In a micro servo this gear turns the user's horn, drives the angle sensor and ends the travel, at up to 0.21 N m in damp air; 300,000 a year. With z from the underside of its teeth, its mate is a 9-tooth pinion 6.0 mm away (module 0.353, 22.5°, shift +0.3, tip radius 2.02, up to z 3.42), to be geared down 2.78:1 inside a 4.8 mm radius; the sensor's 1.3 mm shaft, with flats 1.0 mm across that face the pinion at centre, ends at z 3.0, and a free gear's 3.4 mm pinion turns just below z 0. Above are a ceiling at z 4.2, a 3.98 mm bearing bore from there to z 5.3, horns with a 3.9 mm 20-tooth spline and 2 mm screw up to z 8.5, and two fixed stop ribs, underside z 3.45, from radius 2.5 outward, with faces 62.4° either side of the pinion, which must stop it at ±96°.

One moulding in PBT-GF30 joins teeth, journal, spline and stop, so no joint carries the torque. The polyester keeps its strength in damp air.

- **Teeth:** 25, with 3.3 mm of face for 0.21 / 0.00441 = 48 N. The root stress is estimated at 149 MPa, which is over the grade's tensile strength of about 135, though under the roughly 200 it bears in bending, and must be tested.
- **Stop:** a lug fills three tooth gaps opposite the pinion, which never mesh. At 43.2° wide it meets the ribs at 96°, overlapping them by 0.63 mm.
- **Sensor key:** the bore's floor rests on the shaft's end. Four short crush ribs, 0.08 mm tight, take up the play on the flats, which would otherwise show as angle error.
- **Spline:** between its 3.6 mm root and the 1.6 mm screw pilot, 0.21 N m gives about 24 MPa of shear.
- **Moulding:** a ring-shaped pocket 2.1 mm deep evens the walls. The gate scars lie in a recess round the thrust face, clear of the pinion below.

The part in CadQuery (millimetres):

```python
"""Output gear."""

import math
import cadquery as cq

UPPER_SEAM = 14.5
TOWER_TOP = 23.4
TOWER_ROOF = 0.7
FIT = 0.05
LEAD_IN = 0.2
INSIDE_R = 0.25
TOWER_CEILING = TOWER_TOP - TOWER_ROOF
OUTPUT_X, PIN_X = -6.0, 0.0
COLLAR_HIGH = 0.4
LIP_DRAFT = 3
WELL_DEEP = 0.2
MODULE = 2 * (PIN_X - OUTPUT_X) / (9 + 25)
TEETH, PRESSURE_ANGLE, SHIFT = 25, 22.5, -0.3
ROOT_R, FOOT_R, TIP_R = 3.93, 4.11, 4.67
THINNING = 0.08  # each tooth is thinned by this share of the module for backlash
FIRST_FACE, SECOND_FACE, THIRD_FACE, OUTPUT_FACE = 0.8, 0.8, 1.8, 3.3
WHEEL_GAP, END_FLOAT, BORE_PLAY, BORE_CHAMFER = 0.2, 0.08, 0.02, 0.1
DIMPLE_DEEP = 0.3
FIRST_Z = UPPER_SEAM - WELL_DEEP + WHEEL_GAP
SECOND_Z = FIRST_Z + FIRST_FACE + WHEEL_GAP
THIRD_Z = SECOND_Z + SECOND_FACE + WHEEL_GAP
OUTPUT_Z = THIRD_Z + THIRD_FACE + WHEEL_GAP
PRESS = 0.03
SPLINE_D, SPLINE_TOP, SPLINE_CHAMFER = 3.9, 27.0, 0.3
SPLINE_TEETH, SPLINE_ROOT_D, HORN_PILOT_D, HORN_PILOT_DEEP = 20, 3.6, 1.6, 4.5
SHOULDER_D = 4.8
LUG_ANGLE = 3 * 360 / TEETH
CRUSH_RIB_R, CRUSH_RIB_PITCH, CRUSH_RIB_LONG, CRUSH = 0.15, 0.4, 1.0, 0.08  # tight on every shaft; the gear goes on and off with about 20 N
CORING_R, CORING_WIDE, CORING_DEEP, THRUST_D = 2.2, 1.0, 2.1, 2.0
POT_SHAFT_D = 1.3
POT_FLATS = 1.0
POT_SHAFT_TOP = 21.5


def polar(radius, degrees):
    return radius * math.cos(math.radians(degrees)), radius * math.sin(math.radians(degrees))


def sector(inner_r, outer_r, start, end):
    middle = (start + end) / 2
    return (
        cq.Workplane("XY")
        .moveTo(*polar(inner_r, start))
        .lineTo(*polar(outer_r, start))
        .threePointArc(polar(outer_r, middle), polar(outer_r, end))
        .lineTo(*polar(inner_r, end))
        .threePointArc(polar(inner_r, middle), polar(inner_r, start))
        .close()
    )


def flatted(diameter, across):
    """A circle with two flats that face along x."""
    return cq.Sketch().circle(diameter / 2).rect(across, 2 * diameter, mode="i")


def teeth():
    """An involute gear with rounded roots and a tooth on +x."""
    pressure = math.radians(PRESSURE_ANGLE)
    base_r = MODULE * TEETH / 2 * math.cos(pressure)
    step = 360 / TEETH

    def half_angle(radius):
        roll = math.acos(base_r / radius)
        at_pitch = (math.pi / 2 + 2 * SHIFT * math.tan(pressure) - THINNING) / TEETH
        return math.degrees(at_pitch + math.tan(pressure) - pressure - math.tan(roll) + roll)

    radii = [FOOT_R + (TIP_R - FOOT_R) * share for share in (0, 0.15, 0.4, 0.7, 1)]
    profile = cq.Workplane("XY").moveTo(*polar(FOOT_R, -half_angle(FOOT_R)))
    for middle in (k * step for k in range(TEETH)):
        rising, falling = [[polar(r, middle + side * half_angle(r)) for r in radii] for side in (-1, 1)]
        profile = (
            profile.spline(rising[1:], includeCurrent=True)
            .threePointArc(polar(TIP_R, middle), falling[-1])
            .spline(falling[-2::-1], includeCurrent=True)
            .threePointArc(polar(ROOT_R, middle + step / 2), polar(FOOT_R, middle + step - half_angle(FOOT_R)))
        )
    return profile.close()


shoulder, journal, top = TOWER_CEILING - END_FLOAT - OUTPUT_Z, TOWER_TOP + COLLAR_HIGH - OUTPUT_Z, SPLINE_TOP - OUTPUT_Z
seat = POT_SHAFT_TOP - OUTPUT_Z
step, crest_r, mean_r = 180 / SPLINE_TEETH, (SPLINE_D - PRESS / 2) / 2, (SPLINE_D + SPLINE_ROOT_D) / 4

spline = cq.Workplane("XY", origin=(0, 0, journal)).moveTo(*polar(mean_r, -0.5 * step))
for k in range(2 * SPLINE_TEETH):  # crests and grooves in turn
    spline = spline.threePointArc(polar(SPLINE_ROOT_D / 2 if k % 2 else crest_r, k * step), polar(mean_r, (k + 0.5) * step))
spline = (
    spline.close()
    .extrude(top - journal)
    .intersect(cq.Workplane(obj=cq.Solid.makeCone(SPLINE_D / 2 - SPLINE_CHAMFER + top, SPLINE_D / 2 - SPLINE_CHAMFER, top)))
)

gear = (
    teeth()
    .extrude(OUTPUT_FACE)
    .union(cq.Workplane("XY").circle(SHOULDER_D / 2).extrude(shoulder))
    .union(cq.Workplane("XY").circle(SPLINE_D / 2).extrude(journal))
    .union(spline)
)

# Stop lug, which fills three tooth gaps that never come into mesh
lug = sector(SPLINE_D / 2, TIP_R, 180 - LUG_ANGLE / 2, 180 + LUG_ANGLE / 2).extrude(shoulder - END_FLOAT / 2)
gear = gear.union(lug)

# Coring for even walls
coring = (
    cq.Sketch()
    .push([(CORING_R, CORING_DEEP / 2)])
    .trapezoid(CORING_WIDE, CORING_DEEP, 90 - LIP_DRAFT)
    .reset()
    .vertices(">Y")
    .fillet(INSIDE_R)
    .reset()
)
gear = gear.cut(cq.Workplane("XZ").placeSketch(coring).revolve(360, (0, 0, 0), (0, 1, 0)))

# The gates' scars lie in a recess round the thrust face, clear of the second pinion's teeth
gear = gear.cut(cq.Workplane("XY").circle(CORING_R).circle(THRUST_D / 2).extrude(DIMPLE_DEEP))

# Keyed bore, whose floor seats on the end of the potentiometer's shaft; four short crush ribs take the play off its flats
bore = cq.Workplane("XY").placeSketch(flatted(POT_SHAFT_D + BORE_PLAY, POT_FLATS + FIT)).extrude(seat)
ribs = (
    cq.Workplane("XY", origin=(0, 0, seat))
    .rarray(POT_FLATS - CRUSH + 2 * CRUSH_RIB_R, CRUSH_RIB_PITCH, 2, 2)
    .circle(CRUSH_RIB_R)
    .extrude(-CRUSH_RIB_LONG)
)
lead_in = cq.Workplane(obj=cq.Solid.makeCone(POT_SHAFT_D / 2 + BORE_CHAMFER, POT_FLATS / 2 - BORE_CHAMFER, 2 * LEAD_IN))
gear = gear.cut(bore).union(ribs).cut(lead_in)

# Pilot hole for the horn screw
gear = (
    gear.faces(">Z")
    .workplane(origin=(0, 0, top))
    .cskHole(HORN_PILOT_D, HORN_PILOT_D + 2 * LEAD_IN, 90, HORN_PILOT_DEEP)
)

result = gear
```
